On a push cart, a hand grip sticks out sideways from an upright handle rail, and we need something between the two so that the rail's thin wall survives rough use.

The rail is square steel tube, 50 x 50 mm with a 2 mm wall and 3 mm outer corners. The grip's core is a steel tube, 22 x 2 mm, standing square to the rail's side. Its axis is the datum; the rail ends 20 mm above it under a control panel. Below it the rail is free.

Take 200 N at the middle of the hand, 68 mm out from the part, forwards or backwards. It reverses each time that the cart is started and stopped. The whole handle is welded together and then painted. We need 150 a year.

The hand's 200 N at 68 mm makes 13.6 N m. A tube welded straight to the rail would put that into the middle of a 2 mm wall, which would flex at every push. The pad carries it out to the rail's corners, where the side walls take it.

It is a flat steel plate, 44 mm wide, which is just the flat width between the rail's rounded corners. So its side welds lie next to them. At 6 mm it is three times as thick as the wall, and the same moment over the same width gives a ninth of the stress.

It is 56 mm high: 16 mm above the grip's axis, which stays 4 mm clear of the rail's end, and 40 mm below, where there is room. A 6 mm hole on the axis shows the welder where to centre the tube. The plate is laser-cut from weldable steel and powder-coated with the handle.

The part in CadQuery (millimetres):

```python
"""Grip pad. z = 0 lies on the rail; the origin is on the grip's axis."""

import cadquery as cq

HANDLE_L = 826
VENT_D = 6
GRIP_Z = HANDLE_L - 20
GRIP_PLATE_W = 44
GRIP_PLATE_T = 6
GRIP_PAD_H, GRIP_PAD_TOP = 56, HANDLE_L - 4  # carries the fixed grip's moment into the rail's corners

pad = (
    cq.Workplane("XY")
    .center(0, GRIP_PAD_TOP - GRIP_Z - GRIP_PAD_H / 2)
    .rect(GRIP_PLATE_W, GRIP_PAD_H)
    .extrude(GRIP_PLATE_T)
    .edges("|Z")
    .fillet(5)
)
vent = cq.Workplane("XY").circle(VENT_D / 2).extrude(GRIP_PLATE_T)
pad = pad.cut(vent)  # marks the tube's place

result = pad
```
